When a cleaner's fan stops, dust must not fall back out of the bin's inlet. We need a flap inside the bin that shuts by itself and that the air opens.

Datum: middle of the bin's width; y forward, z up, from the cleaner's centre on the floor, mm. The inlet, 72 wide, lies in an inner wall that slopes at 45° (z = y + 39.2) between y −8.7 and 0.8. Above y 6.3 this wall turns into a level shelf at z 45.5. The bin's front wall stands at y 14.5 and meets the shelf in a 1 mm round, so the shelf is flat only up to y 13.5. Three pegs, 2.4 across and 2.8 high, stand on the shelf at y 11, x −26, 0 and 26.

The fan gives up to 1,300 Pa. The flap should open by about 50° and must come off by hand for washing. Fluff and grit strike it. 60,000 a year.

It must hinge, seal and fit without fasteners, so I make it one piece of soft silicone, pressed in a simple two-part mould.

The upper edge is 2 mm thick and lies on the shelf. Its three holes are 1.9 across and stretch over the 2.4 pegs, so it grips but pulls off by hand. The edge runs forward to y 14.2. A square lower corner there would bite 0.2 into the round at the foot of the bin's front wall and ride up, so that corner has a 1 mm chamfer. It leaves the shelf at y 13.2, before the round begins.

From the edge of the shelf a leaf 0.8 thick follows the 45° wall. The bend there is the hinge. The leaf is 77 wide and ends at y −11.3, so it overlaps the inlet by 2.5 at each side and 3.7 along the slope below it. Its own weight keeps it shut.

The leaf weighs about 1.8 g. Balancing that about the hinge takes only some 11 Pa over the inlet, so the fan has ample pressure left for bending the rubber.

The model, in CadQuery:

```python
"""Inlet flap."""

import math
import cadquery as cq


WALL = 2
ROLLER_Y = 17
ROLLER_D = 38
ROLLER_Z = ROLLER_D / 2
HOOD_R = 20.5
HOOD_WALL = 1.8
RAMP = ROLLER_Z - ROLLER_Y + (HOOD_R + HOOD_WALL) * math.sqrt(2)  # the bin sits against the hood over the cleaner's roller, whose slanted back lies on z = y + RAMP
INLET_W = 72
GASKET_GAP = 2
BIN_RAMP = RAMP + GASKET_GAP * math.sqrt(2)
BIN_STEP = ROLLER_Z + HOOD_R + HOOD_WALL + 2.2
FLAP_W, FLAP_T, FLAP_PEGS, FLAP_PEG = INLET_W + 5, 0.8, (-26, 0, 26), 2.4
FLAP_PEG_Y = 11
FLAP_BEVEL = 1  # clears the round at the foot of the bin's front wall
FLAP_SEAT = BIN_STEP + WALL
FLAP_KNEE, FLAP_FALL = FLAP_SEAT - BIN_RAMP - WALL * math.sqrt(2), 17.6
FLAP_UNDERSIDE = [(FLAP_PEG_Y + 3.2, FLAP_SEAT), (FLAP_KNEE, FLAP_SEAT), (FLAP_KNEE - FLAP_FALL, FLAP_SEAT - FLAP_FALL)]


def make_inlet_flap():
    """Its thick edge is stretched over three pegs; its leaf lies on the inlet until the air lifts it."""
    (back, _), _, (tip, low) = FLAP_UNDERSIDE
    lift, edge = FLAP_T * math.sqrt(2), FLAP_SEAT + 2
    bevel = [(back, FLAP_SEAT + FLAP_BEVEL), (back - FLAP_BEVEL, FLAP_SEAT)]
    section = bevel + FLAP_UNDERSIDE[1:] + [(tip, low + lift), (FLAP_KNEE + 2 - lift, edge), (back, edge)]
    flap = cq.Workplane("YZ").polyline(section).close().extrude(FLAP_W / 2, both=True)
    holes = (
        cq.Workplane("XY", origin=(0, 0, FLAP_SEAT))
        .pushPoints([(x, FLAP_PEG_Y) for x in FLAP_PEGS])
        .circle((FLAP_PEG - 0.5) / 2)
        .extrude(edge - FLAP_SEAT)
    )
    return flap.cut(holes)


result = make_inlet_flap()
```
